- One of two arms that carry a hose reel's roller guide. The guide's bracket ties their outer ends rigidly together.
- Datum: axle centre; x toward the hose outlet, z up. The arm lies flat against the outer face of a post 152 mm wide.
- Post: four M8 bolts on a 127 mm circle, at 45 degrees to the vertical. The installer must be able to refit the arm in 45 degree steps.
- Axle: an M16 end passes through the arm; its 30 mm washer bears on the arm's outer face.
- Guide bracket: a side plate in the same plane as the post's face, z = 152 to 254 mm, with M8 bolts at (192.5, 191.5), (223.5, 222.5) and (223.5, 160.5) mm.
- Load: 150 N square to the arm at the guide, its half of a 300 N pull.
- Workshop or truck, oily and wet; 2,000 a year.

The load bends the arm across its thin direction. With both ends held, the moment is 150 N over half the 208 mm between the nearest bolts, 15.6 N m. A 3 mm plate 103 mm wide, less one 8.5 mm hole, sees about 110 MPa, so S355 has ample reserve.

The blank is laser cut. Two ribs, 1.5 mm high, are then pressed outward along the arm to stiffen it, which leaves the back flat on the post. They sit 21 mm either side of the centre line and pass between the bolt heads and nuts.

Eight 8.5 mm holes on the 127 mm circle give the 45 degree steps with only four bolts. The centre hole is 17 mm. The three guide holes are 9 mm, to take up the bracket's bending tolerance.

Powder coat protects it.

The part in CadQuery (millimetres):

```python
"""Near arm. Origin on the axle at the post's face; x points away from the hose outlet, y up (the brief's z), z outward from the post."""

from math import hypot, sqrt
import cadquery as cq

SHEET = 3
POST_W = 152.4
M8_HOLE = 9
INDEX_R, INDEX_HOLE = 63.5, 8.5  # unbolted, the guide turns in steps of 45 degrees: 2 forward, 4 back
NEAR_ARM_W = 103
ARM_R = 93.5
ARM_BLEND = 45
ARM_ANGLE = 135
ARM_FRONT = -237
RIB_FROM, RIB_TO, RIB_OFFSET, RIB_H, RIB_R = 45, 255, 21, 1.5, 22
GUIDE_Z = 203.4
GUIDE_H = 102
GUIDE_CORNER = 32
GUIDE_BOLT_X, GUIDE_BOLT_Z, GUIDE_BOLT_STEP = -192.5, 191.5, 31
GUIDE_BOLTS = [(GUIDE_BOLT_X, GUIDE_BOLT_Z)] + [(GUIDE_BOLT_X - GUIDE_BOLT_STEP, GUIDE_BOLT_Z + s * GUIDE_BOLT_STEP) for s in (1, -1)]
AXLE_THREAD = 16


def arm_plate(width, centre_hole, index_hole):
    top, bottom, edge = GUIDE_Z + GUIDE_H / 2, GUIDE_Z - GUIDE_H / 2, width / sqrt(2)
    post = (
        cq.Workplane("XY")
        .center(POST_W / 2 - ARM_R, ARM_R - POST_W / 2)
        .rect(2 * ARM_R, 2 * ARM_R)
        .extrude(SHEET)
    )
    strip = (
        cq.Workplane("XY")
        .polyline([
            (edge / 2, edge / 2),
            (edge - top, top),
            (ARM_FRONT, top),
            (ARM_FRONT, bottom),
            (-edge - bottom, bottom),
            (-edge / 2, -edge / 2),
        ])
        .close()
        .extrude(SHEET)
    )

    def at_blend(e):
        c = e.Center()
        return abs(hypot(c.x, c.y) - ARM_R) < 0.01 and c.y > c.x + ARM_R

    plate = cq.Workplane("XY").circle(ARM_R).extrude(SHEET).intersect(post).union(strip)
    plate = plate.edges("|Z").filter(at_blend).fillet(ARM_BLEND)
    plate = (
        plate.edges("|Z")
        .edges(cq.selectors.NearestToPointSelector((edge - top, top, SHEET / 2)))
        .fillet(GUIDE_CORNER)
    )
    plate = plate.edges("|Z").edges("<X").fillet(1.5)
    return (
        plate.copyWorkplane(cq.Workplane("XY", origin=(0, 0, SHEET)))
        .pushPoints([(0, 0)])
        .hole(centre_hole)
        .polarArray(INDEX_R, 0, 360, 8)
        .hole(index_hole)
        .pushPoints(GUIDE_BOLTS)
        .hole(M8_HOLE)
    )


def ribs(face):
    """What two shallow ribs raise above one face of an arm (0 or SHEET)."""
    r = RIB_R - SHEET + face
    d = r / sqrt(2)
    above = cq.Workplane("XY", origin=(0, 0, face)).box(4 * RIB_TO, 4 * r, r, centered=(True, True, False))
    rib = (
        cq.Workplane("XY")
        .moveTo(RIB_FROM - r, 0)
        .threePointArc((RIB_FROM - d, d), (RIB_FROM, r))
        .lineTo(RIB_TO, r)
        .threePointArc((RIB_TO + d, d), (RIB_TO + r, 0))
        .close()
        .revolve(360, (0, 0, 0), (1, 0, 0))
        .translate((0, 0, SHEET + RIB_H - RIB_R))
        .intersect(above)
    )
    return (
        rib.translate((0, RIB_OFFSET, 0))
        .union(rib.translate((0, -RIB_OFFSET, 0)))
        .rotate((0, 0, 0), (0, 0, 1), ARM_ANGLE)
    )


def arm(*sizes):
    return arm_plate(*sizes).union(ribs(SHEET)).cut(ribs(0))


NEAR_ARM = (NEAR_ARM_W, AXLE_THREAD + 1, INDEX_HOLE)

result = arm(*NEAR_ARM)
```
